- Turned by fingertips to set shot time on one shaft and vacuum on another, on the front of a bench controller. One design serves both; 6,000 a year.
- Both shafts: 6 mm diameter, 4.5 mm over a flat that runs 10 mm back from the tip.
- Heights from the panel's front face. Time shaft: tip at 17 mm; round it a nut 11.6 mm across corners up to 2.5 mm, and a 7 mm bush up to 6 mm. Vacuum shaft: tip at 19 mm when shut, moving out 4 mm; a 12 mm neck up to 4 mm, with a 14 mm hexagon nut up to 3 mm.
- A scale round the time shaft starts at 10.5 mm radius and reads against a mark on the flat's side.
- Torque up to 0.03 N m. Must pull off for service.

The shafts differ only in what surrounds them, so a hollow skirt settles the shape. The knob is ABS from a simple two-plate mould, parted at the skirt's edge, with no slides.

It is 16 mm across and 16 mm high, inside the scale's 21 mm circle. On the time shaft the skirt starts 3 mm off the panel, 0.5 mm clear of the nut, and passes round the bush. The hub starts 5 mm up inside, 2 mm clear of the bush. On the vacuum shaft the skirt clears the neck by 1 mm when shut.

The D bore is 0.1 mm over size at its closed end, opens with its draft to 0.26 mm over at the mouth, and drives on the flat. Four small ribs, each overlapping the shaft by 0.1 mm, crush as the knob is pushed on and take up the play, so no screw is needed. Twelve shallow flutes give grip, and a rib on the flat's side is the mark.

The model, in build123d:

```python
"""Knob. The skirt's edge is z = 0: 3 mm off the panel on the time shaft, 5 mm on the vacuum shaft when shut. +z points away from the panel."""

from math import radians, tan
from build123d import *

KNOB_D, KNOB_H, KNOB_TOP, KNOB_WALL, KNOB_DRAFT, KNOB_FLUTES, KNOB_STEP = 16, 16, 2, 1.6, 1, 12, 0.25
SHAFT_D = 6
SHAFT_FLAT = 4.5
HUB_D = 8.5
HUB_L = 9
HUB_PLAY = 0.1
RIB_R = 0.5
RIB_GRIP = 0.1
UP, DOWN = (Align.CENTER, Align.CENTER, Align.MIN), (Align.CENTER, Align.CENTER, Align.MAX)


def d_shape(d, over_flat):
    """A circle with a flat toward +y."""
    with BuildSketch(mode=Mode.PRIVATE) as shape:
        Circle(d / 2)
        with Locations((0, over_flat)):
            Rectangle(2 * d, d, mode=Mode.SUBTRACT)
    return shape.sketch


ceiling, lean = KNOB_H - KNOB_TOP, tan(radians(KNOB_DRAFT))
top = KNOB_D / 2 - ceiling * lean
with BuildPart() as knob:
    Cone(KNOB_D / 2, top, ceiling, align=UP)
    with PolarLocations(KNOB_D / 2 + 3.85, KNOB_FLUTES, 15), Locations(Rot(0, -KNOB_DRAFT, 0)):
        Cylinder(4, 3 * KNOB_H, mode=Mode.SUBTRACT)  # shallow flutes
    Cylinder(top - KNOB_STEP, KNOB_H, align=UP)  # plain cap
    fillet(knob.edges().sort_by(Axis.Z)[-1], 0.4)
    with Locations((0, KNOB_D / 2 - 0.2)):  # index rib
        Cone(0.8, 0.6, 6, align=UP)
    Cone(KNOB_D / 2 - KNOB_WALL, top - KNOB_WALL, ceiling, align=UP, mode=Mode.SUBTRACT)
    with Locations((0, 0, ceiling)):
        Cone(HUB_D / 2 - HUB_L * lean, HUB_D / 2, HUB_L, align=DOWN)
    fillet(knob.edges().filter_by_position(Axis.Z, ceiling - 0.1, ceiling + 0.1).filter_by(
        lambda edge: edge.is_closed and edge.radius < top - 1), 0.5)
    with BuildSketch(Plane.XY.offset(ceiling)):
        add(d_shape(SHAFT_D + HUB_PLAY, SHAFT_FLAT + HUB_PLAY))
    extrude(amount=-HUB_L, taper=-KNOB_DRAFT / 2, mode=Mode.SUBTRACT)
    with BuildSketch(Plane.XY.offset(ceiling)):  # crush ribs, without draft: two on the flat and two opposite
        with Locations((0, SHAFT_FLAT - SHAFT_D / 2 + RIB_R - RIB_GRIP)), GridLocations(SHAFT_D / 2, 0, 2, 1):
            Circle(RIB_R)
        with PolarLocations(SHAFT_D / 2 + RIB_R - RIB_GRIP, 2, 225, 180):
            Circle(RIB_R)
    extrude(amount=-HUB_L)

result = knob.part
```
